The guide is where a user's syringe needle enters an injector valve. Distances are from the front end of the shaft that carries it.

- Needle: 0.72 x 51 mm, square-ended. It must reach a stop 47.5 mm behind the shaft's front end.
- Shaft: a 3 mm hole, 13 mm deep, centred 2.3 mm off the shaft's axis. In front, the knob's bore leaves 4.5 mm radius about that axis.
- A steel tube, 1.59 mm outside with a 1.15 mm coned mouth, starts 6 mm behind the shaft's front end and carries the needle on. During service it moves 1.2 mm rearward and must not drop out of line.
- The guide holds itself by friction. A firm push must move it slightly inward, pressing the tube on a worn seal.
- Exposed to water, methanol and acetonitrile; 3,000 a year.

A user aims a thin needle by hand, so the front is a 60° funnel, 2.4 mm wide, that leads into a 0.8 mm bore. That bore is narrower than the tube's 1.15 mm mouth, so the tip can't catch at the joint.

The guide is turned from PTFE, which resists the solvents and doesn't blunt the needle. It stands 2 mm in front of the shaft, so 49.5 mm of the needle enters and 1.5 mm is spare.

Two rings of 3.05 mm grip the 3 mm hole; the rest of the stem is 2.8 mm. Both rings lie ahead of the rear socket, so their squeeze doesn't pinch the tube. The socket is 5 mm deep, the last 0.6 mm of it a coned mouth, and its straight part still holds 3.2 mm of tube after the service movement.

The 4 mm head fits inside the knob's bore. It stops 0.2 mm short of the shaft, which is the travel left for tightening.

The model, in CadQuery:

```python
"""Needle guide. z runs rearward from the guide's own front, which stands 2 mm in front of the shaft's front end."""

from math import radians, tan
import cadquery as cq

EDGE = 0.3
PRESS = 0.05
TUBE_HOLE = 1.65
WAY_END_D = 3
GUIDE_L = 13
GUIDE_HEAD_D = 4
GUIDE_HEAD_L = 1.8
GUIDE_BORE, GUIDE_SOCKET, GUIDE_MOUTH, FUNNEL_D, FUNNEL = 0.8, 5, 2.3, 2.4, 60
GUIDE_ROOT_D, GUIDE_RINGS, GUIDE_RING_L = 2.8, (3, 6), 1.5  # two rings hold it, both ahead of the socket, in which the tube slides
GUIDE_RING_D = WAY_END_D + PRESS


def turned(*outline):
    """A solid of revolution about z from its half section: (r, z)."""
    return cq.Workplane("XZ").polyline(outline).close().revolve(360, (0, 0), (0, 1))


def cone_depth(wide, narrow, angle):
    return (wide - narrow) / 2 / tan(radians(angle / 2))


root, floor = GUIDE_ROOT_D / 2, GUIDE_L - GUIDE_SOCKET
rings = []
for z in GUIDE_RINGS:
    rings += [(root, z), (GUIDE_RING_D / 2, z), (GUIDE_RING_D / 2, z + GUIDE_RING_L - EDGE), (root, z + GUIDE_RING_L)]

guide = turned((FUNNEL_D / 2, 0), (GUIDE_HEAD_D / 2, 0), (GUIDE_HEAD_D / 2, GUIDE_HEAD_L), (root, GUIDE_HEAD_L), *rings, (root, GUIDE_L),
               (GUIDE_MOUTH / 2, GUIDE_L), (TUBE_HOLE / 2, GUIDE_L - cone_depth(GUIDE_MOUTH, TUBE_HOLE, FUNNEL)), (TUBE_HOLE / 2, floor),
               (GUIDE_BORE / 2, floor), (GUIDE_BORE / 2, cone_depth(FUNNEL_D, GUIDE_BORE, FUNNEL)))

result = guide
```
